This end piece closes the rear of a servo motor and carries brake, bearing and resolver. z runs rearward from the housing's end face; angles start at +x.

- Housing: 118 mm bore, M6 threads at (±36, ±58), 4 mm dowel at (58, 36).
- Brake: 102 mm across, rear face at z = 9, with a 47.98 mm spigot to 12.5. M5 threads on an 89 mm circle at 60, 180 and 300°; 4 mm dowel at 240°.
- Bearing: 40 mm, z = 15 to 27, sliding, with a 2.5 mm spring space behind.
- Resolver: 44.45 mm, from z = 31.5, clamping groove at 36 to 38, turned to set zero.
- Leads: radius 54, 74 to 98°, in a rubber grommet 6.5 mm long, kept in by a clamp with M3 screws on the same radius at 66 and 106°; brake leads at radius 36, 30°, in a push-in grommet for a 7 mm hole. One M4 earth screw.

Loads: 17 N m from the brake, 560 N on the bearing. Bolt heads of 13 mm pass on the diagonals at radius 72.5. 4,000 a year.

Pads, ribs and a stepped boss on a thin wall call for a casting. A356 poured in a steel die suits 4,000 a year; the wall is 4 mm, with six ribs 4 mm wide.

The seats that must agree are turned after casting. From the inner side these are the 117.98 mm spigot, the 48.02 mm brake seat and the 40.01 mm bearing seat, whose floor at z = 29.5 leaves the spring its 2.5 mm. The resolver's 44.48 mm seat lets it turn by hand, and three lobes carry M3 threads for its clamps.

The housing's dowel enters a 4.2 mm hole, so it clocks the shield and leaves centring to the spigot. The brake's dowel has a 4.03 mm hole.

The leads pass a cast slot 6.4 mm wide, where the wall thickens to 6.5 mm. The corners are hollowed for the bolt heads.

The model, in CadQuery:

```python
"""Rear shield."""

from math import cos, radians, sin, tan
import cadquery as cq

FRAME = 130
HOLLOW_AT = 42  # walls of the corner hollows, from the axis
HOLLOW_R = 14
EDGE_R = 3.5
DRAFT = 1
CORE_DRAFT = 3
STOCK = 1.2  # on cast faces that are machined
CAST_R = 1.5  # in the castings' inside corners
LEAD_IN = 0.5
TIE_AT = (36, 58)  # M6 screws that tie the end pieces to the housing
TIE_HOLE_D = 6.6
NOTCH_W = 14
REAR_TIES = [(a * TIE_AT[0], b * TIE_AT[1]) for a, b in ((1, 1), (-1, 1), (-1, -1), (1, -1))]
DOWEL_D = 4
DOWEL_HOLE_L = 6
REAR_DOWEL = TIE_AT[::-1]
SPIGOT_L = 3
SPIGOT_PLAY = 0.02  # the spigots centre the rotor in the stator
CLOCKING_HOLE_D = DOWEL_D + 0.2  # in each end piece, so that its dowel leaves the centring to the spigot
CAVITY_D = 113  # inside both end pieces
RIB_W = 4
FLANGE_T = 18
REAR_OD = 40
REAR_W = 12
REAR_BEARING_X = 181
H6 = 0.01  # oversize of the bearing bores
M3 = 3
WAVE_ROOM = 2.5
HOUSING_L = 148
HOUSING_X = FLANGE_T
REAR_SEAT_D = 118  # bore behind the stator's shoulder
PHASES = 3
SHIELD_X, SHIELD_T = HOUSING_X + HOUSING_L, 16
SHIELD_WALL_T = 4
REAR_NOTCH_DEPTH = 6
BOSS_D, BOSS_X = 56, 197  # round the rear bearing
NECK_BOSS_D, BOSS_END_X = 49.5, 202
LOBE_D = 8
SHIELD_SHOULDER_D = 32
PAD_D = 11  # under the brake
EARTH_AT, EARTH_BOSS_D, EARTH_BOSS_H = (42, -8), 9, 6
EARTH_D = 4
BRAKE_D = 102
BRAKE_BACK_X, BRAKE_PILOT_D, BRAKE_SPIGOT_L = 175, 48, 3.5
BRAKE_PCD, BRAKE_DOWEL_ANGLE = 89, 240
MOUNT_ANGLES = (60, 180, 300)
BRAKE_HOLE_D = 5.5
BRAKE_LEAD_AT = 36
BRAKE_LEAD_ANGLE = 30
RESOLVER_D = 44.45
RESOLVER_X = 197.5
CLEAT_AT = 26
CLEAT_SCREW_D = 3
CLEAT_THREAD_L = 6
HEEL_D, HEEL_H = 56.5, 0.3  # each cleat bridges from this step to the resolver's groove, so that its nose always presses
LEAD_R = 54  # circle on which the leads pass the brake
FIRST_WAY, WAY_STEP = 74, 8  # the thermistors' pair, then the three phases
WAY_ANGLES = [FIRST_WAY + WAY_STEP * k for k in range(PHASES + 1)]
CLAMP_ANGLES = (WAY_ANGLES[0] - WAY_STEP, WAY_ANGLES[-1] + WAY_STEP)
GROMMET_W = 6.4
GROMMET_L = 6.5
EYELET_HOLE_D = 7


def polar(r, angle):
    return (r * cos(radians(angle)), r * sin(radians(angle)))


def level(z):
    return cq.Workplane("XY", origin=(0, 0, z))


def turned(outline):
    """The outline of diameters and heights, revolved; a third number is the corner's radius."""
    points = [(d / 2, z) for d, z, *_ in outline]
    section = cq.Sketch().polygon(points + points[:1])
    for d, z, radius in [corner for corner in outline if len(corner) == 3]:
        section = section.reset().vertices(cq.selectors.NearestToPointSelector((d / 2, z, 0))).fillet(radius)
    return cq.Workplane("XZ").placeSketch(section.reset()).revolve(360, (0, 0, 0), (0, 1, 0))


def widen(depth, draft=DRAFT):
    """What a drafted diameter gains over that depth."""
    return 2 * depth * tan(radians(draft))


def cast_spigot(d, face, length):
    """A spigot as cast on the face at that z, with stock, draft and a fillet at its root."""
    end, root = d + 2 * STOCK, d + 2 * STOCK + widen(abs(length), 2)
    foot, within = root + 2 * CAST_R + 1, face - length / 4
    return turned([(0, face + length), (end, face + length), (root, face, CAST_R), (foot, face), (foot, within), (0, within)])


def frame_outline():
    """The square of the frame, with its corners hollowed for the mounting bolts."""
    middle = HOLLOW_AT + FRAME / 2
    inner = HOLLOW_AT + 1
    return (
        cq.Sketch()
        .rect(FRAME, FRAME)
        .rarray(2 * middle, 2 * middle, 2, 2)
        .rect(FRAME, FRAME, mode="s")
        .reset()
        .vertices(">X or <X or >Y or <Y")
        .fillet(EDGE_R)
        .reset()
        .vertices(cq.selectors.BoxSelector((-inner, -inner, -1), (inner, inner, 1)))
        .fillet(HOLLOW_R)
        .reset()
    )


def lead_slot(top, depth, width, draft, angles=WAY_ANGLES):
    """A curved slot on the circle of the stator's leads, narrowing downwards."""
    first, last = angles[0], angles[-1]
    middle = (first + last) / 2
    wires = []
    for z, w in ((top, width), (top - depth, width - widen(depth, draft))):
        inner, outer = LEAD_R - w / 2, LEAD_R + w / 2
        (x0, y0), (dx0, dy0) = polar(LEAD_R, first), polar(w / 2, first - 90)
        (x1, y1), (dx1, dy1) = polar(LEAD_R, last), polar(w / 2, last + 90)
        wires.append(
            level(z)
            .moveTo(*polar(outer, first))
            .threePointArc(polar(outer, middle), polar(outer, last))
            .threePointArc((x1 + dx1, y1 + dy1), polar(inner, last))
            .threePointArc(polar(inner, middle), polar(inner, first))
            .threePointArc((x0 + dx0, y0 + dy0), polar(outer, first))
            .close()
            .val()
        )
    return cq.Workplane(obj=cq.Solid.makeLoft(wires, True))


REAR_SPIGOT_D = REAR_SEAT_D - SPIGOT_PLAY
PAD_Z, WALL_Z, BOSS_Z, BOSS_END_Z = BRAKE_BACK_X - SHIELD_X, SHIELD_T - SHIELD_WALL_T, BOSS_X - SHIELD_X, BOSS_END_X - SHIELD_X
WAVE_SEAT_Z = REAR_BEARING_X + REAR_W + WAVE_ROOM - SHIELD_X
RESOLVER_SEAT_Z = RESOLVER_X - SHIELD_X
SHIELD_SPIGOT = [(REAR_SPIGOT_D - 2 * LEAD_IN, -SPIGOT_L), (REAR_SPIGOT_D, LEAD_IN - SPIGOT_L), (REAR_SPIGOT_D, 0)]
BRAKE_SEAT_Z = PAD_Z + BRAKE_SPIGOT_L + 0.5
FLOAT_SEAT_D, RESOLVER_SEAT_D = REAR_OD + H6, RESOLVER_D + 0.03
SHIELD_SEAT = [(BRAKE_PILOT_D + 2 * H6 + 2 * LEAD_IN, PAD_Z), (BRAKE_PILOT_D + 2 * H6, PAD_Z + LEAD_IN), (BRAKE_PILOT_D + 2 * H6, BRAKE_SEAT_Z),
               (FLOAT_SEAT_D + 2, BRAKE_SEAT_Z), (FLOAT_SEAT_D, BRAKE_SEAT_Z + 1), (FLOAT_SEAT_D, WAVE_SEAT_Z), (SHIELD_SHOULDER_D, WAVE_SEAT_Z)]
RESOLVER_SEAT = [(HEEL_D, BOSS_END_Z), (HEEL_D, BOSS_END_Z - HEEL_H), (RESOLVER_SEAT_D + 2 * LEAD_IN, BOSS_END_Z - HEEL_H),
                 (RESOLVER_SEAT_D, BOSS_END_Z - HEEL_H - LEAD_IN), (RESOLVER_SEAT_D, RESOLVER_SEAT_Z), (SHIELD_SHOULDER_D, RESOLVER_SEAT_Z)]
BRAKE_MOUNTS = [polar(BRAKE_PCD / 2, a) for a in MOUNT_ANGLES]
BRAKE_DOWEL = polar(BRAKE_PCD / 2, BRAKE_DOWEL_ANGLE)
CLAMP_SCREWS = [polar(LEAD_R, a) for a in CLAMP_ANGLES]
CLEATS = [polar(CLEAT_AT, a) for a in MOUNT_ANGLES]
BRAKE_LEAD = polar(BRAKE_LEAD_AT, BRAKE_LEAD_ANGLE)


def shield_room():
    """What the inner half of the die forms: the room for the brake, round hub, pads and ribs, and the bearing's bore."""
    front, pad = -SPIGOT_L - STOCK, PAD_Z - STOCK
    bore, hole, seat = REAR_OD - 2 * STOCK, SHIELD_SHOULDER_D - 2 * STOCK, WAVE_SEAT_Z - STOCK
    room = turned([(0, front), (CAVITY_D + widen(WALL_Z - front, 2), front), (CAVITY_D, WALL_Z, CAST_R), (BOSS_D + widen(WALL_Z - pad, 5), WALL_Z, CAST_R), (BOSS_D, pad),
                   (bore, pad), (bore - widen(seat - pad, 2), seat, CAST_R), (hole, seat), (hole - widen(3, CORE_DRAFT), RESOLVER_SEAT_Z + STOCK),
                   (0, RESOLVER_SEAT_Z + STOCK)])
    pads = level(WALL_Z).pushPoints([*BRAKE_MOUNTS, BRAKE_DOWEL]).circle(PAD_D / 2).extrude(pad - WALL_Z, taper=5)
    # the wall is thicker for the grommet and the clamp's screws
    thickening = lead_slot(WALL_Z, GROMMET_L - SHIELD_WALL_T, PAD_D + 2, 5, CLAMP_ANGLES)
    ribs = (
        level(WALL_Z)
        .polarArray((BOSS_D + CAVITY_D) / 4, 0, 360, 6)
        .rect((CAVITY_D - BOSS_D) / 2 + 3, RIB_W)
        .extrude(PAD_Z + STOCK - WALL_Z, taper=5)
    )
    return room.cut(pads).cut(thickening).cut(ribs)


def shield_casting():
    end = BOSS_END_Z + STOCK
    casting = level(-STOCK).placeSketch(frame_outline()).extrude(SHIELD_T + STOCK, taper=DRAFT)
    # spigot, and the boss for bearing and resolver
    casting = casting.union(cast_spigot(REAR_SEAT_D, -STOCK, -SPIGOT_L))
    casting = casting.union(
        turned([(0, WALL_Z), (BRAKE_PCD, WALL_Z), (BRAKE_PCD, SHIELD_T), (BOSS_D + widen(BOSS_Z - SHIELD_T, 2), SHIELD_T, CAST_R), (BOSS_D, BOSS_Z, CAST_R),
                (NECK_BOSS_D + widen(end - BOSS_Z, 2), BOSS_Z, CAST_R), (NECK_BOSS_D, end), (0, end)])
    )
    lobe_d = LOBE_D + widen(end - SHIELD_T, 2)
    lobes = (
        level(SHIELD_T)
        .polarArray(CLEAT_AT - LOBE_D / 4, MOUNT_ANGLES[0], 360, 3)
        .slot2D(LOBE_D / 2 + lobe_d, lobe_d)
        .extrude(end - SHIELD_T, taper=2)
    )
    earth_boss = level(SHIELD_T).pushPoints([EARTH_AT]).circle(EARTH_BOSS_D / 2 + 0.3).extrude(EARTH_BOSS_H, taper=CORE_DRAFT)
    casting = casting.union(lobes).union(earth_boss)
    # notches for the screw heads, open to the top or bottom and to the corner
    notch_w = 2 * NOTCH_W - 1.5 + widen(REAR_NOTCH_DEPTH, CORE_DRAFT)
    notches = (
        cq.Sketch()
        .rarray(2 * (TIE_AT[0] + NOTCH_W / 2), 2 * (TIE_AT[1] + NOTCH_W / 2), 2, 2)
        .rect(notch_w, notch_w)
        .reset()
        .vertices()
        .fillet(NOTCH_W / 2 - 0.75 + widen(REAR_NOTCH_DEPTH, CORE_DRAFT) / 2)
        .reset()
    )
    casting = casting.cut(level(SHIELD_T).placeSketch(notches).extrude(-REAR_NOTCH_DEPTH, taper=CORE_DRAFT))
    casting = casting.cut(shield_room())
    mouth, floor = RESOLVER_D - 2 * STOCK, RESOLVER_SEAT_Z + STOCK
    casting = casting.cut(turned([(0, floor), (mouth - widen(end - floor, CORE_DRAFT), floor, CAST_R), (mouth, end), (0, end)]))
    return casting.cut(lead_slot(SHIELD_T, GROMMET_L, GROMMET_W, CORE_DRAFT))


# spigot, brake seat, bearing seat and resolver seat
shield = shield_casting().cut(
    turned([(0, -SHIELD_T), (2 * FRAME, -SHIELD_T), (2 * FRAME, 0), *SHIELD_SPIGOT[::-1], (BRAKE_D + 2, -SPIGOT_L), (BRAKE_D + 2, PAD_Z),
            *SHIELD_SEAT, *RESOLVER_SEAT[::-1], (FRAME, BOSS_END_Z), (FRAME, 2 * BOSS_END_Z), (0, 2 * BOSS_END_Z)])
)
shield = (
    shield.copyWorkplane(level(SHIELD_T))
    .pushPoints(REAR_TIES)
    .hole(TIE_HOLE_D)
    .pushPoints(BRAKE_MOUNTS)
    .hole(BRAKE_HOLE_D)
    .pushPoints([BRAKE_LEAD])
    .hole(EYELET_HOLE_D)
    .pushPoints([BRAKE_DOWEL])
    .hole(DOWEL_D + 0.03)
    .pushPoints(CLAMP_SCREWS)
    .hole(M3, GROMMET_L)
)
shield = shield.copyWorkplane(level(BOSS_END_Z)).pushPoints(CLEATS).hole(CLEAT_SCREW_D, CLEAT_THREAD_L)
shield = shield.copyWorkplane(level(SHIELD_T + EARTH_BOSS_H)).pushPoints([EARTH_AT]).hole(EARTH_D, SHIELD_WALL_T + EARTH_BOSS_H)
shield = shield.cut(level(0).pushPoints([REAR_DOWEL]).circle(CLOCKING_HOLE_D / 2).extrude(DOWEL_HOLE_L))

result = shield
```
